A hand-pushed crane trolley runs inside a square aluminium rail and hangs out through a slit in its underside. Something must keep it running straight, so that its wheels and axle ends never rub on the side walls. They have 2 mm to spare.

The slit is 18 mm wide and its lips are 4.8 mm thick. The trolley's frame is a steel plate on edge, 12.7 mm thick, whose lower edge runs 11.2 mm above the lips. That edge has two M5 threads, 11 mm deep, 98 mm before and behind the trolley's middle: one for each of your parts. Below the lips there is 28 mm of free height.

Sideways pull is up to about 120 N. The rail is dusty, and nobody will grease it. Eighty pieces a year.

Acetal slides on aluminium without grease, and eighty plain round pieces a year are quickest turned from rod.

Each guide is a sleeve 17 mm in diameter in the 18 mm slit, so the trolley can shift 0.5 mm either way, well inside the 2 mm that the axle ends have. Two of them 196 mm apart hold its heading within about 0.3°. Being round, a guide needs no setting, and a worn one can be turned to a fresh side.

The length is 18 mm: 11.2 to reach the lips, 4.8 to pass them and 2 beyond, so the full edge of each lip is covered. A 5.5 mm bore takes an M5 × 25 screw from below, which leaves 7 mm in the frame's thread. The lower edge has a small chamfer.

The model, in FreeCAD:

```python
"""Slit guide."""

import FreeCAD as App
import Part
from FreeCAD import Vector

CLEAR = {3: 3.4, 4: 4.5, 5: 5.5, 6: 6.6, 8: 9, 10: 11, 12: 13.5}
RAIL_SLOT = 18
SLIT_GUIDE_L = 18

lead_in = Part.makeCone((RAIL_SLOT - 2) / 2, (RAIL_SLOT - 1) / 2, 0.5)
body = Part.makeCylinder((RAIL_SLOT - 1) / 2, SLIT_GUIDE_L - 0.5, Vector(0, 0, 0.5))
bore = Part.makeCylinder(CLEAR[5] / 2, SLIT_GUIDE_L + 2, Vector(0, 0, -1))

guide = lead_in.fuse(body).removeSplitter().cut(bore)

result = guide
Part.show(result)
```
